This body joins a plate gripper to its robot. Datum: flange centre; x toward the fixed jaw, z up.

- Flange: M4 at (±11.5, 0), (1, −12); 3 mm dowels (−7, ±11).
- Two 5.93 mm jaw rods slide along x at y 26 and 44, z −17, from a face at x −49, up to 45 mm deep, ungreased. M3 stop screw from below at (−36, 26).
- Pinion: upright at (−38.5, 37), 11 mm across, teeth z −20 to −14, 3.93 mm tip to −23.5.
- Motor tower: M3 at (−25, 31.5), (−25, 42.5).
- Fixed jaw: face x 17, M3 at y 24.5 and 45.5, z −13.
- Board post: M3 from below at (11, 29), (11, 35.5).
- Side board: face y 50, M3 at x −43 and −11, z −7.
- Sensor: M5 stud along x at y −2, z −16, shoulder x −26.
- Shield: M4 at (−30, 3).

Grip 30 N, 45 mm below the flange. 100 a year.

The rod bores, the pinion and the fixed jaw must stay true to each other, so I mill one body from 6061-T6.

A 5 mm deck spans the flange. Under it only two places go down to 24 mm: a block 30 mm wide for the rods, and a 9 mm rib for the sensor's M5 thread, joined by 6.5 mm fillets. The deck's free front corner is cut off.

The rod bores are 6 mm, reamed 48 mm deep, with 4 mm of metal below. The pinion drops into an 11.6 mm pocket, 20.5 mm deep, which opens into the rack's bore and leaves 2.2 mm to the other. A 4 mm hole through the bottom steadies the pinion's tip.

The rods run dry, so the body is hard anodised 25 µm, bores included; only the threads and dowel holes are plugged. The two dowel holes are tight, so the pins stay with the gripper when it comes off.

CAD program (FreeCAD, mm):

```python
"""Gripper base."""

import FreeCAD as App
import Part
from FreeCAD import Vector

PORT = 11.5
DOWEL_D, DOWEL_FIT = 3, 0.02  # ISO 2338: pressed into one piece, a push fit in the other
END_HOLE_Y = 1
TOOL_SCREWS, TOOL_DOWELS = ((-PORT, 0), (PORT, 0), (END_HOLE_Y, 12)), ((-7, -11), (-7, 11))  # the robot's tool flange, seen from below: y is mirrored
JUNCTION_HOLES = [(-16, -10.5), (16, -10.5)]
HEAD_X, HEAD_Y, HEAD_T, DECK_T = (-49, 17), (-17, 50), 24, 5
SLIDEWAY_Y, RIB_X, RIB_R = 20, (-26, -17), 6.5  # under the deck, a block for the jaw's rods and a rib for the sensor
PINION_AT = (-38.5, 37)
PINION_MODULE = 0.5
PINION_TEETH = 20
PINION_R = PINION_MODULE * PINION_TEETH / 2
PINION_TIP_D = 4
PINION_POCKET = (11.6, 20.5)
SLIDE_D = 6
SLIDE_BORE = 48
SLIDE_Z = -17
RACK_PITCH_LINE = 2
JAW_STOP_X = -36
RACK_Y, GUIDE_Y = PINION_AT[1] + PINION_R + RACK_PITCH_LINE, 26
FIXED_JAW_SCREWS_Y = (24.5, 45.5)
JAW_SCREWS_Z = -13
TOWER_SCREWS = (13.5, 5.5)
STAND_X = (5, 17)
STAND_SCREWS_Y = (29, 35.5)
EYE_AT = (-2, -16)
SHIELD_SCREW = (-30, 3)
SIDE_BOARD_X = -27
SIDE_BOARD_Z = -7
XP = Vector(1, 0, 0)
XM = Vector(-1, 0, 0)
YP = Vector(0, 1, 0)
ZP = Vector(0, 0, 1)
ZM = Vector(0, 0, -1)
PITCH = {3: 0.5, 4: 0.7, 5: 0.8}
CLEARANCE = {3: 3.4, 4: 4.5}
POINT = 0.3
LEAD_IN = 0.4
BOTH = (-1, 1)


# Holes are (kind, way, spots, d, depth, through); way: out of the face; kind: drill, flat, tap, ream
def tapped(way, spots, size, depth, through=False):
    return ("tap", way, spots, size, depth, through)


def clear(way, spots, size, depth):
    return ("drill", way, spots, CLEARANCE[size], depth, True)


def pilot(kind, d, depth):
    """Diameter and depth of the drilling under a tapped or reamed hole."""
    if kind == "tap":
        return round(d - PITCH[d], 2), depth + 2 * PITCH[d]
    return round(d - 0.2, 1), depth + 1


def cut(part, table):
    """Sinks a table of holes into the part."""
    for kind, way, spots, d, depth, through in table:
        radius = d / 2
        inward = way * -1
        for spot in spots:
            at = Vector(*spot)
            part = part.cut(Part.makeCylinder(radius, depth, at, inward))
            if kind == "ream":
                part = part.cut(Part.makeCone(radius + LEAD_IN, radius, LEAD_IN, at, inward))
            if not through and kind in ("tap", "ream"):
                pilot_d, pilot_depth = pilot(kind, d, depth)
                part = part.cut(Part.makeCylinder(pilot_d / 2, pilot_depth, at, inward))
                part = part.cut(Part.makeCone(pilot_d / 2, 0, POINT * pilot_d, at + inward * pilot_depth, inward))
    return part


def block(first, second, height):
    """A box between two pairs of limits, hanging down from z = 0."""
    return Part.makeBox(first[1] - first[0], second[1] - second[0], height, Vector(first[0], second[0], -height))


HEAD_BOLTS, HEAD_DOWELS = ([(x, -y, 0) for x, y in spots] for spots in (TOOL_SCREWS, TOOL_DOWELS))
TOWER_SPOTS = [(PINION_AT[0] + TOWER_SCREWS[0], PINION_AT[1] + k * TOWER_SCREWS[1], 0) for k in BOTH]
STAND_SPOTS = [(sum(STAND_X) / 2, y, 0) for y in STAND_SCREWS_Y]
FIXED_JAW_SPOTS = [(HEAD_X[1], y, JAW_SCREWS_Z) for y in FIXED_JAW_SCREWS_Y]
JAW_STOP = [(JAW_STOP_X, GUIDE_Y, -HEAD_T)]
SIDE_BOARD_SPOTS = [(SIDE_BOARD_X + x, HEAD_Y[1], SIDE_BOARD_Z) for x, _ in JUNCTION_HOLES]
HEAD_BASE_HOLES = [
    clear(ZP, HEAD_BOLTS, 4, DECK_T),
    ("ream", ZP, HEAD_DOWELS, DOWEL_D - DOWEL_FIT, DECK_T, True),
    ("flat", ZP, [(*PINION_AT, 0)], *PINION_POCKET, False),
    ("ream", ZM, [(*PINION_AT, -HEAD_T)], PINION_TIP_D, HEAD_T - PINION_POCKET[1], True),
    tapped(ZP, TOWER_SPOTS, 3, 7),
    clear(ZP, STAND_SPOTS, 3, HEAD_T),
    ("ream", XM, [(HEAD_X[0], y, SLIDE_Z) for y in (GUIDE_Y, RACK_Y)], SLIDE_D, SLIDE_BORE, False),
    tapped(XM, [(RIB_X[0], *EYE_AT)], 5, RIB_X[1] - RIB_X[0], True),
    tapped(XP, FIXED_JAW_SPOTS, 3, 5.5),
    tapped(YP, SIDE_BOARD_SPOTS, 3, 6.2),
    tapped(ZM, JAW_STOP, 3, HEAD_T + SLIDE_Z - 2, True),
    tapped(ZP, [(*SHIELD_SCREW, 0)], 4, DECK_T, True),
]

(front, back), (near, far) = HEAD_X, HEAD_Y
corners = [(back, near), (back, far), (front, far), (front, SLIDEWAY_Y), (RIB_X[1], near), (back, near)]
outline = Part.Face(Part.makePolygon([Vector(x, y, 0) for x, y in corners]))
deck = outline.extrude(Vector(0, 0, -DECK_T))

under = block(HEAD_X, (SLIDEWAY_Y, far), HEAD_T).fuse(block(RIB_X, HEAD_Y, HEAD_T)).removeSplitter()
rib_corners = [Vector(x, SLIDEWAY_Y, -HEAD_T / 2) for x in RIB_X]
rib_edges = [e for e in under.Edges if any(e.CenterOfMass.distanceToPoint(p) < 0.01 for p in rib_corners)]
under = under.makeFillet(RIB_R, rib_edges)
under = under.common(outline.extrude(Vector(0, 0, -HEAD_T)))

base = deck.fuse(under).removeSplitter()
result = cut(base, HEAD_BASE_HOLES)
Part.show(result)
```
